Each folding arm of a drone is held open by a hand-worked latch, and this is the latch's lever. Datum: its pivot pin; x outward along the arm, y toward the arm's centre, in mm.

1. Pivot: a 6 mm pin across a slot at least 20.3 mm wide.
2. The arm's catch shows its outer face at x 31 and reaches out to y −6. The latch hooks behind it.
3. An M8 hand screw in the latch, on the line y 0, draws the joint shut with up to 3.3 kN. Its dog point presses on the floor of a recess 2.5 mm deep in that face, and bars the latch from opening until it is backed out. Flight loads on the latch reach 2.7 kN.
4. Shut, the latch rests on a collar at y 9, between x 10 and 20.
5. It opens 25 degrees by thumb, until its tail meets a flat at y 12.
6. A 7 mm coil spring at x −14 pushes it shut; the spring's outer end lies at y −4.5.
7. Outdoors, with spray mist. 20,000 a year.

The pull runs through the pin's axis, but the lever must pass round the catch, so it is a hook in bending. Its back is 9 mm deep and 20 mm wide, centred 11.5 mm off the line of pull. At 3.3 kN, and with the forging's draft taken off, that makes about 200 MPa. A casting could carry it too, but this hook keeps an arm in flight, so I want forged grain and toughness: 42CrMo4, drop-forged and hardened to 32 HRC.

The die parts at mid-thickness with 4 degrees of draft each way. The tooth is 11 mm thick, to give the M8 thread its length. It starts at x 32, 1 mm clear of the catch, so it snaps over freely and the screw takes up the slack.

A heel at y 9 meets the collar, and a 30 mm tail gives the thumb its leverage. The slot may leave only 0.3 mm of play, and a forging's thickness commonly varies by more, so the flat sides are coined to 20 ±0.1 mm before hardening. After forging come also a 6.1 mm pivot hole, the M8 thread and a shallow seat for the spring. Black zinc flake keeps off rust.

The model, in CadQuery:

```python
"""Arm latch."""

import math
import cadquery as cq

POINT = 0.3  # height of a drill's point, in diameters
UP = (0, 0, 1)


def sin(degrees):
    return math.sin(math.radians(degrees))


def cos(degrees):
    return math.cos(math.radians(degrees))


def tan(degrees):
    return math.tan(math.radians(degrees))


def outline(corners, height=0, inset=0):
    """A wire through corners (u, v, radius), counterclockwise from a sharp one, drawn in all round by inset."""
    points = [cq.Vector(c[0], c[1], 0) for c in corners]
    wire = cq.Workplane("XY", origin=(0, 0, height))
    for k, point in enumerate(points):
        come = (point - points[k - 1]).normalized()
        go = (points[(k + 1) % len(points)] - point).normalized()
        turn = math.atan2(come.cross(go).z, come.dot(go))
        point = point + cq.Vector(UP).cross(come + go) * (inset / (1 + come.dot(go)))
        if k == 0:
            wire = wire.moveTo(point.x, point.y)
            continue
        reach = (corners[k][2] - math.copysign(inset, turn)) * math.tan(abs(turn) / 2)
        start, end = point - come * reach, point + go * reach
        wire = wire.lineTo(start.x, start.y).tangentArcPoint((end.x, end.y), relative=False)
    return wire.close().val()


ROOT_HALF = 40
COLLAR_HALF = 43
FOLD_X = -585
LATCH_X = -606
LATCH_Y = -52
LATCH_HALF = 10
LATCH_PIN = 6
LATCH_RANGE = 25
SPRING_X, SPRING_D, SPRING_SEAT, SPRING_LENGTH = -620, 7, 41.5, 15
SOCKET_FLANGE = 10
CATCH_X = FOLD_X + SOCKET_FLANGE
LATCH_TAIL = 30
TOOTH_X = CATCH_X - LATCH_X + 1
TOOTH_T = 11
TAIL_Y = (-ROOT_HALF - LATCH_Y - LATCH_TAIL * sin(LATCH_RANGE)) / cos(LATCH_RANGE)
LATCH = [(-LATCH_TAIL, TAIL_Y), (-LATCH_TAIL - 2, TAIL_Y - 6, 2), (-4, -8.5, 12), (16, -16, 12), (TOOTH_X + TOOTH_T, -16, 8),
         (TOOTH_X + TOOTH_T, 7, 2), (TOOTH_X, 7, 2), (TOOTH_X, -7, 3), (19, -7, 3), (17.5, -COLLAR_HALF - LATCH_Y, 1.5),
         (12.5, -COLLAR_HALF - LATCH_Y, 1.5), (10, 2, 2), (3, 7, 5), (-5, 7, 5), (-10, TAIL_Y, 3)]

# Drafted both ways from the middle plane
half = cq.Solid.makeLoft([outline(LATCH), outline(LATCH, LATCH_HALF, LATCH_HALF * tan(4))], True)
latch = cq.Workplane(obj=half).mirror("XY", union=True)

# Reamed pin hole
pin_hole = cq.Workplane("XY").circle((LATCH_PIN + 0.1) / 2).extrude(LATCH_HALF + 1, both=True)

# M8 thread through the tooth
screw_hole = cq.Workplane("YZ", origin=(TOOTH_X + TOOTH_T, 0, 0)).circle(8 / 2).extrude(-(TOOTH_T + 2.5))

# Spring pocket with a drill's point
spring_d = SPRING_D + 0.2
spring_depth = SPRING_SEAT + SPRING_LENGTH + LATCH_Y
spring_hole = (
    cq.Workplane("XY", origin=(SPRING_X - LATCH_X, 0, 0))
    .polyline([(0, 0), (spring_d / 2, 0), (spring_d / 2, -spring_depth), (0, -spring_depth - POINT * spring_d)])
    .close()
    .revolve(360, (0, 0, 0), (0, 1, 0))
)

result = latch.cut(pin_hole).cut(screw_hole).cut(spring_hole)
```
